A soft silicone hand is cast round this core, which joins it to the forearm and keeps the fingers in a natural curl. From the wrist line, the forearm has a slot of 20.6 × 3.5 mm, 35 mm deep, with a cross screw of 2.9 mm at 15 mm, whose head clamps the core to one side of the slot. The palm is 46 mm broad at the wrist and about 70 mm at 50 to 73 mm, and at least 18 mm thick up to there. Four fingers start at 73 mm, 25.5 and 8.5 mm to either side of the middle; the shortest is 44 mm long, with a 7.4 mm radius. They curl on a radius of 85 mm. A blocked hand sees 22 N, 55 mm from the wrist, square to the palm. 120 hands a year.

The core must be stiff at the wrist and yielding in the fingers, and one sheet can be both if only its width changes. It is laser-cut from 3 mm 5052-H32, which slides into the 3.5 mm slot.

The 20 mm tang has a section modulus of 30 mm³, but only 25 mm³ across its screw hole. The blocked hand's 1.2 N m gives 40 MPa at the wrist. Pushed toward the screw's head, the tang has 0.5 mm of play at the slot's mouth and hangs on the screw, 70 mm from the load: that makes 1.5 N m and 61 MPa at the hole, where it would yield at about 4.9 N m.

The fingers are strips 4 mm wide. Some 27 N at the tip bends them for good, so they can be set by hand and then hold. They are rolled 20° on the fingers' own curve and end 34 mm beyond the knuckles, which leaves 10 mm of soft silicone at the shortest tip.

The palm widens to 55 mm, and silicone flows through its 12 mm hole and locks the hand on.

The model, in CadQuery:

```python
"""Hand armature. It is cast into the hand. The tang bears 4.9 N m at its screw hole; the narrow fingers keep the curl they are given."""

import math
import cadquery as cq

FINGERS = [-25.5, -8.5, 8.5, 25.5]  # place across the hand
KNUCKLE_Z, CURL_R = -73, 85
TANG_W, TANG_T, WRIST_SCREW_Z = 20, 3, 15
FINGER_W, FINGER_ROOT, FINGER_L = 4, 60, 47  # width, start and flat length

CURL_ANGLE = 20
CURL_LENGTH = math.radians(CURL_ANGLE) * CURL_R  # the length that the bend takes of the flat
TIP_LENGTH = FINGER_ROOT + FINGER_L + KNUCKLE_Z - CURL_LENGTH  # straight end beyond the bend
INNER_R, OUTER_R = CURL_R - TANG_T / 2, CURL_R + TANG_T / 2


def curl(radius, angle, beyond=0):
    """A point (y, z) on the curl, or straight on from it."""
    a = math.radians(angle)
    return (
        -KNUCKLE_Z + radius * math.sin(a) + beyond * math.cos(a),
        OUTER_R - radius * math.cos(a) + beyond * math.sin(a),
    )


half = [(TANG_W / 2, -WRIST_SCREW_Z - 9), (TANG_W / 2, 16), (27.5, 52), (27.5, 64)]
armature = (
    cq.Workplane("XY")
    .polyline(half + [(-x, y) for x, y in half[::-1]])
    .close()
    .extrude(TANG_T)
)

finger = (
    cq.Workplane("YZ", origin=(-FINGER_W / 2, 0, 0))
    .moveTo(FINGER_ROOT, 0)
    .lineTo(*curl(OUTER_R, 0))
    .threePointArc(curl(OUTER_R, CURL_ANGLE / 2), curl(OUTER_R, CURL_ANGLE))
    .lineTo(*curl(OUTER_R, CURL_ANGLE, TIP_LENGTH))
    .lineTo(*curl(INNER_R, CURL_ANGLE, TIP_LENGTH))
    .lineTo(*curl(INNER_R, CURL_ANGLE))
    .threePointArc(curl(INNER_R, CURL_ANGLE / 2), curl(INNER_R, 0))
    .lineTo(FINGER_ROOT, TANG_T)
    .close()
    .extrude(FINGER_W)
)
for x in FINGERS:
    armature = armature.union(finger.translate((x, 0, 0)))

for d, y in [(3.2, -WRIST_SCREW_Z), (12, 45)]:
    armature = armature.cut(cq.Workplane("XY").center(0, y).circle(d / 2).extrude(TANG_T))

result = armature
```
